A padlock's cam must be turned back to its locked position by a spring with at least 20 N mm at rest and at most 100 N mm after 90° of anticlockwise turn. The spring lives between the cam's 9 mm neck and a 13 mm bore, in a height of 5.2 mm above the driver's face, which is the datum. One end is anchored in a 3.5 mm hole centred at (−7.3, −2.3) from the cam's axis, open from below the datum to z = 1.7. The other end pushes the cam on a radial face at 159°, within the neck's 4.5 mm radius. It works in grease and salt air, and 20,000 are needed a year.

A torsion coil suits this ring-shaped room. It is wound from 0.8 mm stainless 301 wire and, fitted at rest, has 4.8 turns of 11.4 mm mean diameter. Its rate is 185,000 × 0.8⁴/(64 × 11.4 × 4.8) = 21.6 N mm per radian. Fitted with 70° of preload it gives 26 N mm at rest, and 60 N mm after the quarter turn.

The program draws the spring as fitted, already wound up by those 70°. Made to that shape it would give nothing at rest. It must be made with 4.8 − 70/360 = 4.61 turns, of 11.4 × 4.8/4.61 = 11.9 mm mean diameter and 0.89 mm pitch.

The coil is right-handed, so the cam winds it tighter. In the quarter turn it shrinks from 10.6 to about 10.0 mm inside and still clears the neck. Outside it measures 12.2 mm in the 13 mm bore, and 12.7 mm before it is wound up. Its pitch as fitted, 0.85 mm, keeps the turns just apart and the coil 4.9 mm high.

The lower leg bends outward into the anchor hole and bears on its wall. The upper leg bends inward to the cam's face.

CAD program (FreeCAD, mm):

```python
"""Cam spring, drawn as fitted at rest, wound up by 70°.

The origin is on the cam's axis, 0.5 mm above the driver's face; X points to 216° in the brief's angles.
"""

import math

import FreeCAD as App
import Part
from FreeCAD import Vector

TORSION_R = 5.7
TORSION_WIRE = 0.8
TORSION_TURNS = 4.8
TORSION_PITCH = 0.85
HOOK_R = 1.6
LOWER_LEG = 1.2
UPPER_LEG = 1.8


def cam_spring_path():
    """An outward leg for the body's pocket, a right-hand coil, and an inward leg for the cam's gap."""
    coil = Part.makeHelix(TORSION_PITCH, TORSION_PITCH * TORSION_TURNS, TORSION_R).Edges[0]
    start, end = coil.valueAt(coil.FirstParameter), coil.valueAt(coil.LastParameter)
    rise, along = coil.tangentAt(coil.FirstParameter), coil.tangentAt(coil.LastParameter)
    outward = Vector(1, 0, 0)
    turn = math.radians(360 * TORSION_TURNS)
    inward = Vector(-math.cos(turn), -math.sin(turn), 0)

    lower = start + (outward - rise) * HOOK_R
    upper = end + (along + inward) * HOOK_R
    # Midpoints of the two quarter-circle hooks
    half = HOOK_R * math.sqrt(0.5)
    lower_mid = start + outward * HOOK_R - (outward + rise) * half
    upper_mid = end + inward * HOOK_R + (along - inward) * half
    return Part.Wire(
        [
            Part.LineSegment(lower + outward * LOWER_LEG, lower).toShape(),
            Part.Arc(lower, lower_mid, start).toShape(),
            coil,
            Part.Arc(end, upper_mid, upper).toShape(),
            Part.LineSegment(upper, upper + inward * UPPER_LEG).toShape(),
        ]
    )


# Turns the cam back to locked
path = cam_spring_path()
leg = path.Edges[0]
profile = Part.Wire(
    Part.makeCircle(TORSION_WIRE / 2, leg.valueAt(leg.FirstParameter), leg.tangentAt(leg.FirstParameter))
)
result = path.makePipeShell([profile], True, False)
Part.show(result)
```
